Two sprung yokes in a switch drive each carry a roller that runs over a cam. Design the pin that holds a roller to its yoke; 1,200 a year.

Start from the yoke's face on the roller side. The yoke is 4 mm thick with a reamed 8 mm hole. On that face lie a shim 1.5 mm thick and a bronze ring of 8 mm bore, 10 mm outside and 7 mm long; both must be clamped. A steel ring, 22 mm outside and 6.7 mm long, turns on the bronze one and must not slip off. Only 2.1 mm beyond the bronze ring, the other yoke slides past. On the yoke's far face there is room for an M8 lock nut, 9.2 mm high; a crank turns past 19 mm from that face.

The roller presses with 735 N, and with about 2 kN for a moment at the end of each snap. The drive is greased for life.

The tight spot is the 2.1 mm in front of the roller. A normal bolt head won't fit, so the head is a plain disc 1.2 mm thick, which leaves 0.9 mm to the passing yoke. At 12 mm diameter it overlaps the steel ring's bore by 1 mm all round and keeps it on.

A head that thin has no room for a key. A slot of 1.5 mm in the threaded end lets a screwdriver hold the pin while the nut is tightened. The pin is 24 mm long, so that the slot stands clear of the nut.

The thin head also limits the nut's torque. The usual 25 N m for M8 would pull with about 16 kN and load the head's root, 30 mm², with 520 MPa in shear, which tears it off. The nut is therefore tightened by only 6 N m beyond what it needs to run on, and the assembly drawing must say so. That clamps with just under 4 kN, about 130 MPa in the head's root and in the bronze ring.

The shank is 7.98 mm, a close fit in yoke and ring, and stays plain for 11.5 mm, which is 3 mm into the yoke. Bending peaks at the yoke's face: 2 kN × 5 mm gives about 200 MPa, which C45 bears. It is turned from bar and blackened.

The model, in build123d:

```python
"""Roller pin. A fitted bolt M8; a screwdriver in its slot holds it while the nut is tightened.
z = 0 is the head's inner face, on the bronze ring; the yoke's face on the roller side lies at z = 8.5, and the threaded end is up."""

from build123d import *

PUSH_FIT = 0.02
ROLLER_BORE = 8
ROLLER_PIN_L = 24
ROLLER_HEAD = (12, 1.2)  # so thin that the nut is tightened by only 6 N m beyond its running torque
ROLLER_SLOT = (1.5, 1.5)
THREAD_LEAD = 0.8
ON = (Align.CENTER, Align.CENTER, Align.MIN)
UNDER = (Align.CENTER, Align.CENTER, Align.MAX)
CUT = Mode.SUBTRACT

with BuildPart() as pin:
    Cylinder((ROLLER_BORE - PUSH_FIT) / 2, ROLLER_PIN_L, align=ON)
    chamfer(pin.edges().sort_by(Axis.Z)[-1], THREAD_LEAD)
    Cylinder(ROLLER_HEAD[0] / 2, ROLLER_HEAD[1], align=UNDER)
    with Locations((0, 0, ROLLER_PIN_L)):
        Box(ROLLER_BORE, *ROLLER_SLOT, align=UNDER, mode=CUT)

result = pin.part
```
